We need the rod for an oil cylinder that pulls to balance a robot's arm. Oil acts on the rod's side of the piston, so the rod is only ever in tension: 30 kN at rest, 35.5 kN in a fast stroke, over about 271 mm.

From the piston's seat, the face of the rod's eye lies at 435 mm. The piston has a 30 mm socket, 10 mm deep, and an M16 screw that reaches 22 mm into the rod; no oil may pass between them. The eye has an M22 × 1.5 thread, 27.5 mm deep, and locks the rod with a side screw. A lip seal and a bronze guide, both for 30 mm, surround the rod. At assembly it is pushed through them from inside, thread first.

Wood dust settles on the bellows outside. 400 a year are needed.

A seal that slides for years wants a hard, smooth surface. The rod is bright C45 bar, turned, ground to 29.92 mm and given 20 µm of hard chrome, which brings it to a running fit.

The eye's end is the weakest section. Behind the thread a relief 19.7 mm across has 305 mm², so 35.5 kN gives 116 MPa. The thread is tightened to about 48 kN, so the shoulder never lifts under load; that gives 157 MPa, and the relief's corner is rounded against fatigue. Two flats, 24 mm apart, hold the rod while it is tightened.

Behind the thread the rod starts with a 4 mm long cone of about 20°, which opens the seal's lip instead of cutting it. But the flats break this cone and end 8 mm beyond it, and their sharp ends would cut the lip. So the rod is pushed in with a plastic sleeve over its end, 29.9 mm outside to pass the guide and with a rounded nose, which covers the thread and fills both flats; it is drawn off on the far side. The other end is tapped M16. An O-ring groove 5 mm from it closes the joint inside the piston's socket.

The part in CadQuery (millimetres):

```python
"""Piston rod."""

import math
import cadquery as cq

COVE_R = 0.8
EDGE = 0.3

ROD_D = 30
ROD_RING_Z = 5
ROD_GROUND = ROD_D - 0.08  # 0.02 of chrome bring it to f7
ROD_L = 435
ROD_M = 22
ROD_NOSE = 25
ROD_RELIEF = (19.7, 4)
ROD_FLATS = (24, 12)

# piston screw: M16 thread, and the drill that goes before the tap
SCREW_M = 16
SCREW_DEPTH = 30
PILOT_D = 14
PILOT_DEPTH = 34

r = ROD_GROUND / 2
relief_r = ROD_RELIEF[0] / 2
relief_end = ROD_L + ROD_RELIEF[1]
rod_end = ROD_L + ROD_NOSE

PISTON_ROD_PROFILE = [
    (0, 0),
    (r - EDGE, 0),
    (r, EDGE),
    (r, ROD_RING_Z - 1.4 - EDGE),
    (r - EDGE, ROD_RING_Z - 1.4),
    ((ROD_D - 3) / 2, ROD_RING_Z - 1.4),
    ((ROD_D - 3) / 2, ROD_RING_Z + 1.4),
    (r - EDGE, ROD_RING_Z + 1.4),
    (r, ROD_RING_Z + 1.4 + EDGE),
    # it enters the seal on a cone of 20 degrees, with a fitting sleeve over thread and flats
    (r, ROD_L - 4),
    (r - 1.5, ROD_L),
    (relief_r, ROD_L),
    (relief_r, relief_end),
    (ROD_M / 2 - EDGE, relief_end),
    (ROD_M / 2, relief_end + EDGE),
    (ROD_M / 2, rod_end - 1.2),
    (ROD_M / 2 - 1.2, rod_end),
    (0, rod_end),
]

piece = (
    cq.Workplane("XZ")
    .polyline(PISTON_ROD_PROFILE)
    .close()
    .revolve(360, (0, 0, 0), (0, 1, 0))
    .edges("%CIRCLE")
    .filter(lambda e: abs(e.radius() - relief_r) < 0.01 and abs(e.Center().z - ROD_L) < 0.01)
    .fillet(COVE_R)
)

# piston screw
screw_hole = (
    cq.Workplane("XZ")
    .polyline([
        (0, -0.2),
        (SCREW_M / 2, -0.2),
        (SCREW_M / 2, SCREW_DEPTH),
        (PILOT_D / 2, SCREW_DEPTH),
        (PILOT_D / 2, PILOT_DEPTH),
        (0, PILOT_DEPTH + PILOT_D / 2 / math.tan(math.radians(70))),
    ])
    .close()
    .revolve(360, (0, 0, 0), (0, 1, 0))
)
piece = piece.cut(screw_hole)

# spanner flats
spanner_flat = (
    cq.Workplane("YZ", origin=(ROD_FLATS[0] / 2, 0, ROD_L))
    .rect(40, 2 * ROD_FLATS[1])
    .extrude(3.5)
)
piece = piece.cut(spanner_flat).cut(spanner_flat.mirror("YZ"))

result = piece
```
